Each side of a pool robot runs on an endless track, 60,000 a year in all. It passes round two toothed wheels whose axles are 342.4 mm apart: the front wheel has 40 ribs with tips at 64.3 mm radius, the rear one 21 ribs at 33.3 mm. The ribs are 34 mm wide from the inner flange, 2.6 mm thick at the tip and 4.9 mm high. There is no tensioner. The right front wheel is driven: it turns at 24 rpm and can pull with 111 N, which the track passes to the rear wheel. The rear axle passes it on to the left track, which turns the left front wheel. It must grip wet tile and step edges in chlorinated water at 6 to 34 °C. The axles stand 70 mm (front) and 39 mm (rear) above the floor.

With no tensioner, the belt itself must be elastic, and it must resist wear on tile; TPU does both. It is moulded on edge in its running shape, so it has no joint.

The inside radii are 63.3 and 32.3 mm, 1 mm less than the wheels' ribs. Fitting therefore stretches the belt by about 6.3 mm in 997, or 0.6%, which gives roughly 15 N of tension. The belt is 3 mm thick and 39 mm wide, so 111 N means 0.95 MPa.

Inside are 98 teeth, 3.6 mm high at a pitch of 10.2 mm. About ten lie on the rear wheel at once, which makes 11 N for each on average. The belt stretches under the pull, so they share it unevenly; but even one tooth alone, 4.6 mm thick at its root and 34 mm wide, would bear only 0.7 MPa in shear. Jumping is the greater risk: if 15 N stretches the belt by 0.6%, 111 N stretches the pulling run by some 15 mm, more than the 6.3 mm gained in fitting, so the other run hangs slack and its teeth can climb over the ribs. Before the mould is made, a trial belt must be pulled with 111 N in both directions. If it jumps, a TPU four times as stiff keeps both runs taut: it sits on the wheels with 60 N, of which the pull takes about 56 N from the slack run. Outside are 49 lugs of 2.7 mm. The ribs hold the fitted belt 1 mm further out than it is moulded, so the lugs reach 64.3 + 3 + 2.7 = 70 mm from the front axle and 39 mm from the rear one, which are the axles' heights; with lugs of 3.7 mm the axles would stand 71 and 40 mm above the floor. The lugs have grooved crests for grip and blend into the belt at their feet, where it bends. Over the outer 4.8 mm they run out toward the edge.

CAD program (CadQuery, mm):

```python
"""Track, as moulded. The origin lies on the rear axle, at the belt's inner edge; x runs along the line of the axles to the front one, and z outward across the belt."""

import math
import cadquery as cq

WHEELBASE, SMALL_R, LARGE_R = 341, 38, 69  # radii over the lugs as moulded; on the wheels they grow by 1 mm, to the heights of the axles
TRACK_W = 39
LUG_H = 2.7
BELT_T = 3
LUGS = 49
BELT_TEETH = 98
TOOTH_H = 3.6
WHEEL_W = 34


def polar(r, degrees):
    return r * math.cos(math.radians(degrees)), r * math.sin(math.radians(degrees))


def both(half):
    """An outline that is symmetric about v = 0, from its half."""
    return [(u, -v) for u, v in half if v][::-1] + list(half)


AXLES = math.hypot(WHEELBASE, LARGE_R - SMALL_R)
RISE = math.degrees(math.atan2(LARGE_R - SMALL_R, WHEELBASE))  # of the line of the axles; the top run climbs twice as fast
BELT_IN, BELT_LINE = LUG_H + BELT_T, LUG_H + BELT_T / 2  # depths under the lugs' tips


def teardrop(under, z):
    """The outline of a track, that far under its lugs' tips, with the line of the axles along x."""
    small, large = SMALL_R - under, LARGE_R - under
    a = 90 + RISE
    u, v = polar(large, a)
    return (
        cq.Workplane("XY", origin=(0, 0, z))
        .moveTo(*polar(small, -a))
        .lineTo(AXLES + u, -v)
        .threePointArc((AXLES + large, 0), (AXLES + u, v))
        .lineTo(*polar(small, a))
        .threePointArc((-small, 0), polar(small, -a))
        .close()
    )


def drop_solid(*steps):
    """A teardrop through (depth under the lugs, z) steps."""
    return cq.Workplane(obj=cq.Solid.makeLoft([teardrop(*s).val() for s in steps], True))


def belt_runs():
    """The lengths of the belt's middle line: round the large wheel, along one run, round the small wheel."""
    return (LARGE_R - BELT_LINE) * math.radians(180 + 2 * RISE), WHEELBASE, (SMALL_R - BELT_LINE) * math.radians(180 - 2 * RISE)


def along_belt(share):
    """The place on the belt's middle line, from under the large wheel forward; its x points out of the loop."""
    large, run, small = belt_runs()
    s, a = share * (large + small + 2 * run), 90 + RISE
    if s < large:
        axle, turn, spot = AXLES, -a + 2 * a * s / large, (LARGE_R - BELT_LINE, 0, 0)
    elif s < large + run:
        axle, turn, spot = AXLES, a, (LARGE_R - BELT_LINE, s - large, 0)
    elif s < large + run + small:
        axle, turn, spot = 0, a + (360 - 2 * a) * (s - large - run) / small, (SMALL_R - BELT_LINE, 0, 0)
    else:
        axle, turn, spot = 0, -a, (SMALL_R - BELT_LINE, s - large - run - small, 0)
    return cq.Location(cq.Vector(axle, 0, 0), cq.Vector(0, 0, 1), turn) * cq.Location(cq.Vector(*spot))


def spread(body, shares):
    """Copies of a body along the belt."""
    return cq.Workplane("XY").newObject([body.val().moved(along_belt(s)) for s in shares])


def make_track():
    # a grooved crest, blended into the belt
    lug = (
        cq.Workplane("XY")
        .polyline(both([(BELT_LINE - 0.5, 0), (BELT_LINE, 0.5), (BELT_LINE, 1.8), (BELT_T / 2 + 0.5, 3.2), (0.8, 5.4), (0, 5.4)]))
        .close()
        .extrude(TRACK_W)
    )
    for v, r in ((1.8, 1), (3.2, 2)):
        lug = lug.edges("|Z").filter(lambda e: abs(abs(e.Center().y) - v) < 0.01).fillet(r)

    tooth = (
        cq.Workplane("XY")
        .polyline([(0, -2.7), (-BELT_T / 2 - TOOTH_H, -1.3), (-BELT_T / 2 - TOOTH_H, 1.3), (0, 2.7)])
        .close()
        .extrude(WHEEL_W)
    )

    belt = teardrop(LUG_H, 0).extrude(TRACK_W).cut(teardrop(BELT_IN, 0).extrude(TRACK_W))
    return (
        belt.union(spread(lug, [(k + 0.25) / LUGS for k in range(LUGS)]))
        .intersect(drop_solid((-1, -1), (-1, TRACK_W - 7), (LUG_H - 0.5, TRACK_W + 0.2)))  # the lugs run out toward the outer edge
        .union(spread(tooth, [k / BELT_TEETH for k in range(BELT_TEETH)]))
    )


result = make_track()
```
